This is the floor of a 460 × 620 mm cabinet that carries a seated robot, about 90 kg in all. We need three a year. Positions are from the cabinet's centre, x to the back, in mm.

- Welded on top: 30 mm square posts at (±213, ±270) and (10, ±235). Welded below: castor pads at (±190, ±285).
- M10 levelling feet, about 220 N each: (±210, ±210).
- M8 bolts of the wall flanges: (±156, ±362).
- M6 compressor mounts: 110 × 120 about (−122, −125). Receiver feet, tapped M6: 84 × 200 about (−104, 137).
- M4 tray screws: 160 × 144 about (−78, 137).
- An entry for a floor supply lies under a cover with M4 screws, 146 × 90 about (24, −200).

Two fans draw 174 m³/h in all through this floor. Air must enter under the compressor and under the electrical drives, which stand at the back on the +y side.

Everything in the cabinet locates from this plate, so one laser-cut blank of S235 carries the whole pattern. The steel welds directly to posts and pads. At 4.76 mm it takes M4 threads for tray and cover. The M10 feet get only about three threads, so each also has a lock nut against the underside.

The plate is 460 × 756 mm with 15 mm corners. The extra width carries the wall flanges and leaves 16 mm from bolt centre to edge. Compressor mounts and flange bolts pass through plain clearance holes and take nuts below. The receiver's screws pass up through such holes into its tapped feet.

Air enters through 24 slots of 70 × 6 mm, 17 under and beside the drives and seven under the compressor. Their area is 24 × 412 = 9,900 mm², so 174 m³/h passes at about 5 m/s. The slots are narrow and leave 8 mm bars between them. The supply entry is a 50 × 130 mm opening with rounded corners. Its back edge leaves 7 mm of steel beside the threads of the two rear cover screws. An opening 6 mm wider to the back would leave only 1 mm, too little to cut and tap soundly.

The model, in CadQuery:

```python
"""Base plate. The origin lies 4 mm in front of the cabinet's centre, on the plate's underside."""

import cadquery as cq

SIDES = (-1, 1)  # left, right
CLEAR = {3: 3.4, 4: 4.5, 5: 5.5, 6: 6.6, 8: 9, 10: 11}
PLATE_T = 4.76


def grid(dx, dy, x=0, y=0):
    return [(x + i * dx / 2, y + j * dy / 2) for j in SIDES for i in SIDES]


CAB_X = 4
CAB_L = 460
CAB_R = 15
JACKS = grid(420, 420, CAB_X)
BASE_W = 756
FLANGE_BOLTS = grid(312, 724, CAB_X)
HATCH_AT = (28, -258)
HATCH_HOLE = (50, 130)  # leaves 7 beside the threads of the rear cover screws
HATCH_HOLE_AT = (67, -200)
HATCH_SCREWS = grid(146, 90, HATCH_AT[0], HATCH_HOLE_AT[1])
COMPRESSOR_AT = (-118, -125)
COMPRESSOR_FEET = (110, 120)
TANK_AT = (-100, 137)
TANK_FEET = (84, 200)
TRAY_AT = (-74, TANK_AT[1])
TRAY_SCREWS = grid(160, 144, *TRAY_AT)
VENT, VENT_PITCH = (70, 6), 14  # air comes in under the drives and the compressor, and leaves by both fans
VENTS = [(78, k * VENT_PITCH) for k in range(17)] + [(COMPRESSOR_AT[0], COMPRESSOR_AT[1] + k * VENT_PITCH) for k in range(-3, 4)]

MOUNTS, TANK_SCREWS = grid(*COMPRESSOR_FEET, *COMPRESSOR_AT), grid(*TANK_FEET, *TANK_AT)

# entry for a fixed supply from the floor, blanked by the hatch
hatch_hole = (
    cq.Workplane("XY")
    .moveTo(*HATCH_HOLE_AT)
    .rect(*HATCH_HOLE)
    .extrude(PLATE_T)
    .edges("|Z")
    .fillet(10)
)

plate = (
    cq.Workplane("XY")
    .moveTo(CAB_X, 0)
    .rect(CAB_L, BASE_W)
    .extrude(PLATE_T)
    .edges("|Z")
    .fillet(CAB_R)
    .cut(hatch_hole)
    .pushPoints(VENTS)
    .slot2D(*VENT)
    .cutThruAll()
    .pushPoints(MOUNTS + TANK_SCREWS)
    .circle(CLEAR[6] / 2)
    .cutThruAll()
    .pushPoints(FLANGE_BOLTS)
    .circle(CLEAR[8] / 2)
    .cutThruAll()
    .pushPoints(JACKS)  # M10
    .circle(10 / 2)
    .cutThruAll()
    .pushPoints(HATCH_SCREWS + TRAY_SCREWS)  # M4
    .circle(4 / 2)
    .cutThruAll()
)

result = plate
```
